Please design the insulation between one side of a motor coil and the steel core. There are 24 in a motor, 120,000 a year.

Measure from the motor's axis along the tooth's middle line. The tooth's flank lies 2 mm beside that line, from 16.4 to 23.6 mm, and the slot closes square to the tooth at both ends of the flank. The next coil, often of another phase, begins beyond a plane through the axis at 15° to the tooth. The core is 47.6 mm long. At each end a plastic cap continues the flank straight for 2.5 mm.

The windings run from a 230 V drive. We want at least 2 mm of creepage from coil to core at both ends, and two layers of insulation between phases. The coil is wound after this part is in place, then varnished. It runs at 125 °C.

Film fits the thin gap and the voltage, so the liner is 0.2 mm PET in a class F grade for the 125 °C winding. It is cut with a steel-rule die and folded hot over a form.

It has to be open for winding and closed afterwards. The film lines the shoe, flank and floor of the slot, and a flap at each end springs aside for the winder. The short flap is folded over the finished coil first, the long one last, and they overlap by about 2.8 mm. The long flap covers the side toward the next coil. That coil has one too, so two films lie between phases.

At 52.6 mm the liner stands 2.5 mm beyond the core at each end, over the straight part of the caps. That gives the creepage. The folds have an inner radius of 0.2 mm, so that they lie close in the slot's corners.

CAD program (build123d, mm):

```python
"""Slot liner."""

from math import cos, radians, tan
from build123d import *

SLOTS = 12
SHEETS = 136
SHEET_T = 0.35
STACK_L = SHEETS * SHEET_T
TOOTH_W = 4
SHOE_AT = 16.4
SLOT_FLOOR = 23.6
LINER_T, LINER_R, LINER_PLAY = 0.2, 0.2, 0.02
LINER_OVERHANG, LINER_LAP = 2.5, 3  # each coil side is wrapped all round: 2.5 mm of creepage or more to the core, and two films between phases
LINER_L = STACK_L + 2 * LINER_OVERHANG
HALF_PITCH = 180 / SLOTS


def beside_slot_middle(x, gap):
    """A point so far short of the slot's middle line. x is the tooth's middle line, from the motor's axis."""
    return x, x * tan(radians(HALF_PITCH)) - gap / cos(radians(HALF_PITCH))


def liner_line():
    """The middle of the film: short flap, shoe, flank, floor, long flap. The flaps are folded over the wound coil, the long one last."""
    shoe, flank, floor = SHOE_AT + LINER_T / 2, (TOOTH_W + LINER_T) / 2, SLOT_FLOOR - LINER_T / 2
    over = LINER_PLAY + LINER_T / 2
    under = over + LINER_PLAY + LINER_T
    return [beside_slot_middle(shoe + LINER_LAP, under), beside_slot_middle(shoe, under), (shoe, flank), (floor, flank),
            beside_slot_middle(floor, over), beside_slot_middle(shoe + LINER_T, over)]


with BuildPart() as liner:
    with BuildSketch():
        with BuildLine():
            FilletPolyline(liner_line(), radius=LINER_R + LINER_T / 2)
        trace(line_width=LINER_T)
    extrude(amount=LINER_L / 2, both=True)

result = liner.part
```
